Under the crown of a toy robot's head, a push key works a switch on a small board. This part holds both in line. Depths in mm are below the crown; x is sideways, and the head's shells part at the middle plane.

1. Ribs 1.1 thick stand at x = ±20.15 in both shells. Their slots, centred 11.5 deep, open toward the seam and end 12.1 from it. They are 2.05 high in front and 2.2 behind.
2. The key's round stem is 9.8 across and reaches 7.5 deep at rest. It needs guiding.
3. Ribs on the key's underside, 3.1 deep, must be stopped after 1 of travel. Its flange, an oval ring 29 x 23 inside, then reaches 4.85 deep.
4. The board is 32 x 19 x 1.6, with its top 10.3 deep and 2.3 holes at x = ±11. Its switch is 4.5 square.
5. Load: a 90 N push on the key.
6. It goes into the front shell first, and the rear one closes on it. 100,000 a year.

Key, stop and switch must agree to tenths of a millimetre, so one ABS moulding sets all three. It is a box open at the bottom, 38.6 x 24 x 7 mm, with 1.4 mm walls round a 2 mm top that takes the push.

A sleeve through the top guides the stem in a 10.1 mm bore. It is 3.4 mm long and ends 4.1 mm below the crown, so the key's ribs land on it after 1 mm. The box's top lies 0.65 mm below the pressed flange, so the sleeve alone is the stop.

Two bosses inside set the board's height. Their 1.65 mm holes run on through the top, which gives a 2 x 6 mm screw 4.4 mm of thread under a 1.6 mm board.

Tongues 2 mm thick widen the base to 44 mm and slide into the shells' slots. The push therefore goes into the shells' ribs without screws, and closing the head locks the bracket in. A straight-pull mould forms everything.

The part in build123d (millimetres):

```python
"""Talk bracket. It is built upward from z = 0 at the box's open underside, which lies 12.5 below the crown.
The constants that end in _Z are heights above the table on which the robot stands."""

from build123d import *

CROWN_Z = 199.5
PLAY = 0.1
FLAT_DRAFT = 1
RIB_DRAFT = 0.6
SMALL_BOSS = 4.2
SMALL_PILOT = 1.65
SWITCH_H = 7
TALK_PROUD = 0.5
TALK_TOP_T = 1.8
TALK_RIB_H = 1.8
TALK_STEM = (9.8, 7.8)
TALK_TRAVEL = 1
BUFFER_T = 2
TALK_UNDER_Z = CROWN_Z + TALK_PROUD - TALK_TOP_T
TALK_BOARD_Z = TALK_UNDER_Z - BUFFER_T - SWITCH_H
TALK_POST_X = 11
BRACKET, BRACKET_Z, BRACKET_T, BRACKET_WALL, BRACKET_SPAN = (38.6, 24, 7), 187, 2, 1.4, 44
TALK_SLEEVE_D, TALK_SLEEVE_Z = TALK_STEM[0] + 3 * PLAY, TALK_UNDER_Z - TALK_RIB_H - TALK_TRAVEL

w, d, h = BRACKET
with BuildPart() as bracket:
    with BuildSketch():
        Rectangle(w, d)
    extrude(amount=h, taper=FLAT_DRAFT)
    with BuildSketch():  # the tongues that slide into the ribs' slots
        Rectangle(BRACKET_SPAN, d)
    extrude(amount=BRACKET_T)
    with BuildSketch():
        Rectangle(w - 2 * BRACKET_WALL, d - 2 * BRACKET_WALL)
    extrude(amount=h - BRACKET_T, taper=FLAT_DRAFT, mode=Mode.SUBTRACT)
    with BuildSketch(Plane.XY.offset(h)):  # the sleeve
        Circle(TALK_SLEEVE_D / 2 + BRACKET_WALL)
    extrude(amount=TALK_SLEEVE_Z - BRACKET_Z - h, taper=FLAT_DRAFT)
    with BuildSketch(Plane.XY.offset(h - BRACKET_T)):  # the board's bosses
        with GridLocations(2 * TALK_POST_X, 0, 2, 1):
            Circle(SMALL_BOSS / 2 + PLAY)
    extrude(amount=TALK_BOARD_Z - BRACKET_Z - h + BRACKET_T, taper=FLAT_DRAFT)
    with BuildSketch(Plane.XY.offset(TALK_SLEEVE_Z - BRACKET_Z)):  # the sleeve's bore
        Circle(TALK_SLEEVE_D / 2)
    extrude(amount=-h, taper=-RIB_DRAFT, mode=Mode.SUBTRACT)
    with GridLocations(2 * TALK_POST_X, 0, 2, 1):
        Hole(SMALL_PILOT / 2)

result = bracket.part
```
